- Joins one pole of a 2500 A air breaker to a busbar above and behind it. Depths are from the panel's front, heights from its floor.
- Breaker terminal: horizontal, 100 wide, depth 310 to 384, underside at height 756. Two M16 threads at depth 350, 50 apart.
- Busbar: 100 x 16, upright, front face at depth 505, height 1000 to 1100. Two M16 threads at height 1050, 50 apart. Both pairs share one middle plane.
- The conductor from the same pole's other terminal, which can be at a different potential, stands at depth 400 to 416, from height 860 up; keep 20 clear.
- The next pole is 140 to the side.
- 2309 A continuous, 84 kA peak.
- 40 a year.

Terminal and busbar are both 100 mm wide, so a copper bar of 100 x 16 mm fits them without a step. It carries 2309 / 1600 = 1.44 A/mm².

The foot lies under the terminal and is bolted from below. The bar then turns up with its front face at depth 454, which is 38 mm behind the conductor in front. Higher up it steps back 35 mm to meet the busbar. The last bend ends at height 1000, so the whole 100 x 100 mm lap is flat.

In a fault, the next pole pushes sideways with about 3 kN over the 300 mm upright. The bar is stiff that way: 3000 x 300 / 8 on 26,700 mm³ is about 4 MPa. The conductor in front pushes harder. It carries the same current the other way, 54 mm off between middles, which gives 26 kN a metre at 84 kA, or about 5 kN from height 860 to the upper bolts. That bends the bar flatwise, on only 4,270 mm³. Even with all of it at the middle of the upright, 5000 x 300 / 4 gives 88 MPa, and half-hard copper yields at about 200 MPa, so the bar holds.

It is bent cold with an inside radius of 16 mm, one thickness. Two holes of 17.5 mm at each end give the M16 bolts some play, and the laps are tinned.

The part in FreeCAD (millimetres):

```python
"""Coupler dropper A."""

import FreeCAD as App
import Part
from FreeCAD import Vector

BOTH = (-1, 1)


def about(size, middle=0):
    """The two ends of a size that is centred on middle."""
    return middle - size / 2, middle + size / 2


def row(count, pitch, middle=0):
    """Evenly spaced places, centred on middle."""
    return [middle + (k - (count - 1) / 2) * pitch for k in range(count)]


CLEAR = {4: 4.5, 6: 6.6, 8: 9, 10: 11, 12: 13.5, 16: 17.5}
BAR_W = 100
LAP = about(50)
MAIN_T = 16  # this bar and the busbar are both 100 x 16, and carry 1.44 A/mm2
BUS_Z = row(3, 185, 1235)
TIE_Y = 505
LONG_Y = 454
ACB_Y = (30, 310)
LOWER_TERMINAL = 740
TERMINAL_Y = 350
X, Y, Z = Vector(1, 0, 0), Vector(0, 1, 0), Vector(0, 0, 1)


def drill(shape, d, points, way, depth):
    """Cuts a round hole from each point along way."""
    return shape.cut([Part.makeCylinder(d / 2, depth, Vector(*p), way) for p in points])


def folded(points, thickness, width, radius=None):
    """A sheet or bar that is bent along a middle line (y, z); the inside radius is one thickness unless given."""
    radius, points = radius or thickness, [Vector(0, y, z) for y, z in points]
    ways = [(b - a).normalize() for a, b in zip(points, points[1:])]
    sides = [X.cross(way) for way in ways]
    mitres = [sides[0], *[(m + n) * (1 / (1 + m.dot(n))) for m, n in zip(sides, sides[1:])], sides[-1]]
    right, left = ([p + m * (side * thickness / 2) for p, m in zip(points, mitres)] for side in BOTH)
    section = Part.Face(Part.makePolygon(right + left[::-1] + right[:1]))
    bar = section.translated(X * (-width / 2)).extrude(X * width)

    inner, outer = [], []
    for k in range(1, len(ways)):
        turns_left = ways[k - 1].cross(ways[k]).x > 0
        inner.append(left[k] if turns_left else right[k])
        outer.append(right[k] if turns_left else left[k])
    for corners, r in ((inner, radius), (outer, radius + thickness)):
        edges = [e for e in bar.Edges if any(e.CenterOfMass.distanceToPoint(c) < 0.01 for c in corners)]
        bar = bar.makeFillet(r, edges)
    return bar


phase = 0
terminal = LOWER_TERMINAL
run = LONG_Y
level = BUS_Z[phase]
lap = TIE_Y - MAIN_T

h, knee = MAIN_T / 2, level - BAR_W / 2 - 10
joggle = [(run + h, knee - abs(run - lap)), (lap + h, knee)]
dropper = folded(
    [(ACB_Y[1] + 10, terminal + h), (run + h, terminal + h), *joggle, (lap + h, level + BAR_W / 2)], MAIN_T, BAR_W
)
dropper = drill(dropper, CLEAR[16], [(u, TERMINAL_Y, terminal) for u in LAP], Z, MAIN_T)
dropper = drill(dropper, CLEAR[16], [(u, lap, level) for u in LAP], Y, MAIN_T)

result = dropper
Part.show(result)
```
